Three inductive switches along a linear track tell where the carriage is. Each needs a bracket on the beam's side; 600 a year.

Take the beam's side face as x = 0, its underside as z = 0, and the switch's centre as y = 0. The beam has two M5 threads at z = 51, y = ±10. The switch is M12, 35 mm long, and stands upright at x = 31 with its tip at z = 90. It comes with two thin nuts, 6 mm high and 18 mm across flats. A steel striker passes overhead, its lower face at z = 92; the switch senses up to 4 mm, so the height must be adjustable by a millimetre or so. Nothing else may stand above z = 88.

The load is only the switch's 20 g and its cable, with the shaking of a carriage that stops hard. Dry workshop, some dust.

An angle does this: a leg on the beam and a shelf for the switch. I laser-cut and bend it from 3 mm S235, zinc-plated, which is stiff enough that the 2 mm sensing gap won't vary with the shaking.

The shelf's top lies at z = 72. That puts it about midway along the switch's thread, with room for a nut on each side; the upper nut ends at z = 78, well under the striker. The two nuts also set the height. The shelf reaches 48 mm out and has a 12.5 mm hole at 31 mm.

The leg drops 30 mm and has two 5.5 mm holes, 21 mm below the shelf's top. They are round, not slotted, so the switch returns to the same place after a change. The bracket is 40 mm wide, and its inside bend radius equals the 3 mm sheet.

The model, in CadQuery:

```python
"""Sensor bracket. x = 0 is the beam's side face; z = 0 is the shelf's top, 72 mm above the beam's underside."""

import cadquery as cq

SIDES = (-1, 1)
CLEAR = {3: 3.4, 4: 4.5, 5: 5.5, 6: 6.6, 8: 9}

BEAM = 150
HALF = BEAM / 2
LOW_ROW = 51
SENSOR_X = 106
SENSOR_SCREW_Y = 10
t, w, out, drop, top = 3, 40, 48, 30, 72

angle = (
    cq.Workplane("XZ")
    .polyline([(0, 0), (0, -drop), (t, -drop), (t, -t), (out, -t), (out, 0)])
    .close()
    .extrude(w / 2, both=True)
    .edges(cq.selectors.NearestToPointSelector((t, 0, -t)))
    .fillet(t)
    .edges("<X and >Z")
    .fillet(2 * t)
)

screw_holes = (
    cq.Workplane("YZ")
    .pushPoints([(s * SENSOR_SCREW_Y, LOW_ROW - top) for s in SIDES])
    .circle(CLEAR[5] / 2)
    .extrude(t)
)
sensor_hole = cq.Workplane("XY").center(SENSOR_X - HALF, 0).circle(12.5 / 2).extrude(-t)

result = angle.cut(screw_holes).cut(sensor_hole)
```
